Four adjustable arms with suction cups hang on this crossbar of a robot gripper. All positions are from the middle of its length.

- A plate below carries the bar: two M5 bolts at ±32 mm, and a key 6 wide, 56 long and 1.2 high along the bar's middle line.
- Two brackets 20 mm wide lie on top at ±42, each with two M4 screws 10 apart along the bar.
- Two brackets 25 mm wide hang below at ±192, each with two M5 screws 12.5 apart.
- Brackets and bar must slide lengthwise for resetting.
- All screws go into stock sliding nuts, 10.6 wide and 5 thick.
- 6 mm vacuum tubes run along the front face and should lie protected.
- Leave at least 12 mm beyond the outer brackets for a cable tie.
- Cups pull with 27 N at ±192 and 11 N at ±42.

We need 50 a year.

Screws are wanted above and below, and tubes in front, so a square profile with a slot in each face does all three jobs. I take stock 25 x 25 in 6063-T6, anodised, and saw it to 440 mm. The outer brackets end at 204.5 mm, which leaves 15.5 for the tie.

The mouths are 6.2 wide. That guides the 6 mm key below and lets a 6 mm tube lie in the front slot, which is 8.7 deep. Behind the 2.5 mm lips there is 11.6 of width for the 10.6 nuts, M4 and M5 alike.

The worst bending is at the carrying bolts: 27 N x 160 mm + 11 N x 10 mm = 4.4 N m. With a section modulus of about 1,350 mm³ that is 3 MPa, and the end bends by about 0.04 mm. The slots and nuts set the section, not the load.

The model, in build123d:

```python
"""Rear bar."""

from types import SimpleNamespace as Sizes
from build123d import *

PROFILE, PROFILE_R = 25, 1.5
SLOT, SLOT_LEAD = 6.2, 0.5
LIP, SLOT_ROOM, SLOT_FLOOR, SLOT_DEEP = 2.5, 11.6, 5, 8.7
CORE_HOLE, CORNER_HOLE, CORNER_AT, PROFILE_WALL, DIE_R = 4.2, 3.6, 9, 1.5, 0.4
REAR = Sizes(name="Rear bar", y=190, length=440)


def mirrored(half):
    """A closed outline from its right half."""
    return [*half, *[(-x, y) for x, y in reversed(half)]]


def profile_section(cells):
    """Section of the slotted profile, one or two cells wide."""
    top, middles = PROFILE / 2, [(k - (cells - 1) / 2) * PROFILE for k in range(cells)]
    floor, bevel = top - SLOT_DEEP, (SLOT_ROOM - SLOT_FLOOR) / 2
    slot = mirrored([(SLOT_FLOOR / 2, floor), (SLOT_ROOM / 2, floor + bevel), (SLOT_ROOM / 2, top - LIP), (SLOT / 2, top - LIP), (SLOT / 2, top - SLOT_LEAD), (SLOT / 2 + SLOT_LEAD, top)])
    with BuildSketch() as section:
        Rectangle(cells * PROFILE, PROFILE)
        with Locations(*[Location((x, 0), a) for x in middles for a in (0, 180)], Location((middles[0], 0), 90), Location((middles[-1], 0), -90)):
            Polygon(*slot, align=None, mode=Mode.SUBTRACT)
        if cells == 2:  # the chamber between the two cells
            side = top - SLOT_ROOM / 2 - PROFILE_WALL
            quarter = [(SLOT_DEEP, SLOT_FLOOR / 2), (side, SLOT_FLOOR / 2 + SLOT_DEEP - side), (side, top - LIP)]
            Polygon(*mirrored([*[(x, -y) for x, y in reversed(quarter)], *quarter]), align=None, mode=Mode.SUBTRACT)
        fillet([v for v in section.vertices() if abs(v.X) < cells * top - 1 and abs(v.Y) < top - 1], DIE_R)
        fillet([v for v in section.vertices() if abs(v.X) > cells * top - 1 and abs(v.Y) > top - 1], PROFILE_R)
        with Locations(*[(x, 0) for x in middles]):
            Circle(CORE_HOLE / 2, mode=Mode.SUBTRACT)
        with GridLocations(2 * (middles[-1] + CORNER_AT), 2 * CORNER_AT, 2, 2):
            Circle(CORNER_HOLE / 2, mode=Mode.SUBTRACT)
    return section.sketch


cells = 1
length = REAR.length

section = profile_section(cells)
with BuildPart() as bar:
    extrude(section, amount=length / 2, both=True)

result = bar.part
```
